This is the open base of a laboratory reagent reservoir, from which a 12-channel pipette draws. Heights are from the bench.

- Hold 60 mL, marked every 5 mL, with 6.7 mm of freeboard; at 2 mm of depth, at most 1 mL remains.
- Tips: 12 at 9 mm pitch, 40 mm free length, 4 mm clear at each end. They press on the bottom with 10 N.
- Lid: its flat ceiling rests at 34 mm. Its inside is 128 x 45 mm there, flares 8° a side and reaches down to 26.8 mm. Leave 0.5 mm of play a side.
- 10 N down on the mouth's edge must not tip it.
- Footprint within 155 x 62 mm; mass within 19 g.
- Empty troughs nest at 8 mm pitch or less, without wedging.
- Autoclaving at 121 °C; ethanol, bleach.
- Wetted side free of scars.
- Straight-pull tooling; 200,000 a year.

The lid fixes the rim at 127 x 44 mm and the outer slope at 8°. I fold the wall there: a basin hangs inside, and a skirt runs down to a 138.6 x 55.6 mm foot. The foot lies 5.8 mm outside the rim, so a push on the edge can't tip it.

The basin is a 38° V with a 2 mm root radius, which leaves 0.87 mL at 2 mm of depth. Above a knee at 14 mm the sides steepen, and 60 mL ends 9.1 mm under the rim.

Medical polypropylene stands the autoclave and is injection moulded with a 0.8 mm wall, for about 17 g. Twelve webs under the rim, reaching 6.5 mm below its top, land on the next trough's rim before the skirts touch; six ribs in the foot band land on its step.

The marks stand in two columns on one end wall, with a 6 mm lane between them for tips. The feed pad is under the root, 1.8 mm clear of the bench.

CAD program (CadQuery, mm):

```python
"""Trough."""

import cadquery as cq
from math import cos, radians, sqrt, tan

WALL = 0.8  # thin enough for nested walls to stand 0.1 apart at their stops
DRAFT = 8  # skirt, foot band and lid
TICK_DRAFT, WEB_DRAFT = 1, 0.5
RIM_L, RIM_W, HEIGHT = 127, 44, 34
RIM, RIM_R, CORNER_R = 2.8, 1.4, 2
BAND_H, BAND_STEP, BAND_R, NOOK_R = 6.5, 1, 0.6, 0.3
SIDE_LEAN, END_LEAN = 12.5, 9.5
KNEE_Z, END_R = 14, 1
V_SLOPE, KNEE_R, ROOT_R = 38, 4, 2
CAPACITY = 60  # mL
TICK_ML, TICK_LONG, TICK_SHORT, TIP_LANE = 5, 6, 3, 6
TICK_RAMP, TICK_BEVEL = 1, 0.3  # under and over the crest
RIB_PITCH, WEB_T, WEB_H = 35, 0.6, BAND_H
WEB_R, TOE = 0.2, 0.2
PAD_D, PAD_H, PAD_DRAFT = 2, 0.4, 20
MOUTH_L, MOUTH_W = RIM_L - 2 * RIM, RIM_W - 2 * RIM
KNEE_Y = MOUTH_W / 2 - (HEIGHT - KNEE_Z) * tan(radians(SIDE_LEAN))
ROOT_Z = KNEE_Z - KNEE_Y * tan(radians(V_SLOPE))
FLOOR_Z = ROOT_Z + ROOT_R / cos(radians(V_SLOPE)) - ROOT_R  # lowest line of the rounded root
PAD_Z = FLOOR_Z - WALL - PAD_H


def flare(z):
    """How far the skirt stands outside the rim at height z."""
    return (HEIGHT - z) * tan(radians(DRAFT))


def half_length(z):
    """Of the basin, inside."""
    return MOUTH_L / 2 - (HEIGHT - z) * tan(radians(END_LEAN))


def half_width(z):
    """Of the basin, inside."""
    return min((z - ROOT_Z) / tan(radians(V_SLOPE)), KNEE_Y + (z - KNEE_Z) * tan(radians(SIDE_LEAN)))


def level(ml, dz=0.01):
    """The height to which so much liquid fills the basin."""
    z = ROOT_Z
    while ml > 0:
        z += dz
        ml -= 4 * half_length(z) * half_width(z) * dz / 1000
    return z


def skirt(out, bottom, top, edge_r=0):
    """A drafted block between two heights, whose sides lie so far outside the skirt."""
    grow = 2 * (flare(bottom) + out)
    block = (
        cq.Workplane("XY", origin=(0, 0, bottom))
        .rect(RIM_L + grow, RIM_W + grow)
        .extrude(top - bottom, taper=DRAFT)
        .edges(">>Z[1]")
        .fillet(CORNER_R + out)
    )
    if edge_r:
        block = block.edges(">Z").fillet(edge_r)
    return block


def basin(out=0):
    """The room for the liquid, grown by out and carried on past the rim."""
    top = HEIGHT + 2
    side = [(half_width(z), z) for z in (KNEE_Z, top)]
    section = (
        cq.Workplane("YZ", origin=(-RIM_L / 2, 0, 0))
        .polyline([(0, ROOT_Z), *side, *[(-y, z) for y, z in reversed(side)]])
        .close()
    )
    if out:
        section = section.offset2D(out, "intersection")
    room = section.extrude(RIM_L)
    room = room.edges("|X").edges(">>Z[1]").fillet(KNEE_R + out)
    room = room.edges("|X").edges("<Z").fillet(ROOT_R + out)

    end = [(half_length(z) + out / cos(radians(END_LEAN)), z) for z in (0, top - 1)]
    ends = (
        cq.Workplane("XZ", origin=(0, RIM_W / 2, 0))
        .polyline([*end, *[(-x, z) for x, z in reversed(end)]])
        .close()
        .extrude(RIM_W)
    )
    return (
        room.intersect(ends)
        .edges()
        .filter(lambda e: abs(e.Center().x) > RIM_L / 4 and e.Center().z < HEIGHT)
        .fillet(END_R + out)
    )


def tick(ml):
    """A line whose crest marks the level: it rises from the wall so that it draws, and is bevelled above so that it drains."""
    z = level(ml) - TICK_RAMP
    length, side = (TICK_SHORT, -1) if ml % (2 * TICK_ML) else (TICK_LONG, 1)
    return (
        cq.Workplane("XY", origin=(half_length(z) + WALL / 2, side * (TIP_LANE + length) / 2, z))
        .rect(WALL, length)
        .extrude(TICK_RAMP + TICK_BEVEL, taper=TICK_DRAFT)
        .edges(">Z")
        .chamfer(TICK_BEVEL)
    )


def cross_webs(top, height):
    """Three webs across the trough, hanging from the given height."""
    return (
        cq.Workplane("XY", origin=(0, 0, top))
        .rarray(RIB_PITCH, 1, 3, 1)
        .rect(WEB_T, 2 * RIM_W)
        .extrude(-height, taper=WEB_DRAFT)
    )


def on_rib(edge):
    """Whether an edge bounds a foot rib, above its toe."""
    c = edge.Center()
    return c.z > WALL and min(abs(c.x), abs(abs(c.x) - RIB_PITCH)) < WEB_T / 2


def on_web(edge):
    """Whether an edge joins a web to the basin, the skirt or the rim."""
    c = edge.Center()
    x, y, z = abs(c.x), abs(c.y), c.z - (HEIGHT - WEB_H)
    corner = abs(x - y - (MOUTH_L - MOUTH_W) / 2) / sqrt(2)
    if min(x, abs(x - RIB_PITCH), y, corner) > WEB_T / 2:
        return False
    # The long lower edges of the webs stay sharp
    return z > 0.01 or (z > -0.01 and edge.Length() < WEB_T)


def underside():
    """The open room between basin and skirt, less the webs that stand in it."""
    # Foot band, with three ribs of even width a side under its step
    room = (
        skirt(BAND_STEP - WALL, 0, BAND_H - WALL, NOOK_R)
        .cut(cross_webs(BAND_H, BAND_H))
        .edges()
        .filter(on_rib)
        .fillet(WEB_R)
    )
    room = room.union(skirt(-WALL, 0, HEIGHT - WALL)).cut(basin(WALL))
    room = room.edges(">Z").fillet(RIM_R - WALL)
    # Webs tie basin to skirt: three a side, one in each end and one in each corner
    room = room.cut(cross_webs(HEIGHT, WEB_H))
    room = room.cut(
        cq.Workplane("XY", origin=(0, 0, HEIGHT))
        .rect(2 * RIM_L, WEB_T)
        .extrude(-WEB_H, taper=WEB_DRAFT)
    )
    for i in (1, -1):
        for j in (1, -1):
            room = room.cut(
                cq.Workplane("XY", origin=(i * MOUTH_L / 2, j * MOUTH_W / 2, HEIGHT))
                .transformed(rotate=(0, 0, i * j * 45))
                .rect(2 * WEB_H, WEB_T)
                .extrude(-WEB_H, taper=WEB_DRAFT)
            )
    return room.edges().filter(on_web).fillet(WEB_R)


trough = skirt(BAND_STEP, 0, BAND_H, BAND_R).union(skirt(0, 0, HEIGHT))
ledge = trough.faces("|Z").faces(">>Z[1]").val()
trough = trough.newObject(ledge.innerWires()[0].Edges()).fillet(NOOK_R)
trough = trough.cut(basin()).edges(">Z").fillet(RIM_R)
for ml in range(TICK_ML, CAPACITY + 1, TICK_ML):
    trough = trough.union(tick(ml))
trough = trough.cut(underside())
# The toes of the foot ribs clear the nook of the trough below
trough = trough.edges("<Z").edges("|X").filter(lambda e: e.Length() < WEB_T).chamfer(TOE)
# The gate lands on a pad, which keeps its scar out of the root's wall
pad = (
    cq.Workplane("XY", origin=(0, 0, PAD_Z))
    .circle(PAD_D / 2)
    .extrude(PAD_H + WALL / 2, taper=-PAD_DRAFT)
)

result = trough.union(pad)
```
